- Spacer between the head and the body of a six-port rotary valve for 400 bar. It surrounds the sealing discs.
- Datum: the head's flat rear face, on the valve's axis; depths run toward the body, angles from the right, seen from the front.
- Inside: a fixed ceramic disc, 17.9 across, from 0 to 3, which must be centred; a turning seal, 15.5 across, from 3 to 6.5; then the shaft's head, 15.5 across.
- The body has an 18 bore and a 32 outside; a shaft seal in it starts at 8.
- Three M4 bolts pass at radius 12.3 and 30, 150 and 270°; a 2 mm dowel at radius 12.3 and 90° aligns head, ring and body.
- Liquid that passes the discs must run out downward, where it can be seen.
- Solvents and salt solutions. 3,000 rings a year.

The ring sets the distance between two clamped faces and may get wet. I turn it from 303 stainless, which machines well and needs no coating. It stands outside the sealed path, so it sees only leaks.

Its 7.5 mm height covers both discs, 6.5 mm, and reaches 1 mm over the shaft's head, yet ends 0.5 mm before the shaft seal. The 18 mm bore leaves the ceramic disc 0.05 mm all round, which centres it. The outside is 32 mm, flush with the body.

Bolt holes of 4.3 mm leave 1.15 mm of wall toward the bore and 1.55 mm outside. The dowel's hole is 2 mm, so the dowel stays in the ring when the head comes off.

Two channels, 8 mm wide and 4.5 mm deep, are milled across the face next to the head. They lie at 210 and 330°: low enough to drain, and midway between bolts. Channels 1.2 mm deep would freely drain only what leaks between the head and the ceramic disc. What leaks between the two discs comes out at a depth of 3 mm, 1.8 mm beyond the floor of such channels, and would have only the 0.05 mm gap round the ceramic disc as its way there, which salt can clog. At 4.5 mm the channels open 1.5 mm past the ceramic disc, so both leaks run out. They leave 3 mm of the ring's height, and the rest of the bore still centres the disc. Below the channels' mouths a puddle 1.5 mm deep, about 0.05 ml, stays behind the disc; what comes after it runs out.

The model, in build123d:

```python
"""Stator ring. Origin on the valve's axis, in the face toward the body; z runs toward the head, whose rear face, the brief's datum, lies at z = RING_T."""

import math
from functools import cache
from build123d import *

VALVE_D = 32
VALVE_BORE = 18
RING_T = 7.5
BOLT_R = 12.3
BOLT_ANGLES = (30, 150, 270)
DOWEL_ANGLE = 90
WAYS = {"+X": (1, 0, 0), "-X": (-1, 0, 0), "+Y": (0, 1, 0), "-Y": (0, -1, 0), "+Z": (0, 0, 1), "-Z": (0, 0, -1)}


def polar(r, angle, about=(0, 0)):
    return about[0] + r * math.cos(math.radians(angle)), about[1] + r * math.sin(math.radians(angle))


def discs(d, centres=((0, 0),)):
    with BuildSketch() as s:
        with Locations(*centres):
            Circle(d / 2)
    return s.sketch


def slots(length, width, centres, angle=0):
    with BuildSketch() as s:
        with Locations(*centres):
            SlotOverall(length, width, rotation=angle)
    return s.sketch


def outline(*corners):
    """A polygon; a corner (u, v, r) is rounded."""
    points = [c[:2] for c in corners]
    area = sum(a[0] * b[1] - a[1] * b[0] for a, b in zip(points, points[1:] + points[:1]))
    with BuildSketch() as s:
        Polygon(*(points if area > 0 else points[::-1]), align=None)
        for u, v, r in (c for c in corners if len(c) > 2):
            fillet(s.vertices().sort_by_distance((u, v, 0))[0], r)
    return s.sketch


def pad(sketch, axis, start, end, draft=0, mode=Mode.ADD):
    """Extrudes a sketch of (y, z), (x, z) or (x, y) along X, Y or Z; with draft it narrows on its way."""
    plane = {"X": Plane.YZ.offset(start), "Y": Plane.XZ.offset(-start), "Z": Plane.XY.offset(start)}[axis]
    way = Vector(WAYS[("+" if end > start else "-") + axis])
    if not draft:
        return extrude(plane * sketch, amount=abs(end - start), dir=way, mode=mode)
    prisms = [Solid.extrude(face, way * abs(end - start)) for face in (plane * sketch).faces()]
    sides = lambda prism: [f for f in prism.faces() if abs(f.normal_at().dot(way)) < 1e-6]
    return add([prism.draft(sides(prism), Plane(plane.origin, z_dir=way), draft) for prism in prisms], mode=mode)


def pocket(sketch, axis, start, end, draft=0):
    return pad(sketch, axis, start, end, draft, Mode.SUBTRACT)


def turned(*profile, at=Location(), mode=Mode.ADD):
    """Revolves a closed profile of (diameter, z) about the z axis of a location."""
    section = Plane.XZ * outline(*[(p[0] / 2, *p[1:]) for p in profile])
    add(Solid.revolve(section.face(), 360, Axis.Z).moved(at), mode=mode)


BOLTS, VALVE_DOWEL = [polar(BOLT_R, a) for a in BOLT_ANGLES], polar(BOLT_R, DOWEL_ANGLE)
BOLT_HOLE = 4.3
RING_DRAINS, DRAIN_W, DRAIN_DEPTH = (210, 330), 8, 4.5  # they open 1.5 past the ceramic disc, to drain what leaks between the two discs


@cache
def stator_ring_blank():
    with BuildPart() as p:
        turned((VALVE_BORE, 0), (VALVE_D - 0.8, 0), (VALVE_D, 0.4), (VALVE_D, RING_T), (VALVE_BORE, RING_T))
    return p.part


@cache
def make_stator_ring():
    with BuildPart() as p:
        add(stator_ring_blank())
        pocket(discs(BOLT_HOLE, BOLTS) + discs(2, [VALVE_DOWEL]), "Z", 0, RING_T)
        for a in RING_DRAINS:
            pocket(slots(20, DRAIN_W, [polar(BOLT_R, a)], a), "Z", RING_T, RING_T - DRAIN_DEPTH)
    return p.part


result = make_stator_ring()
```
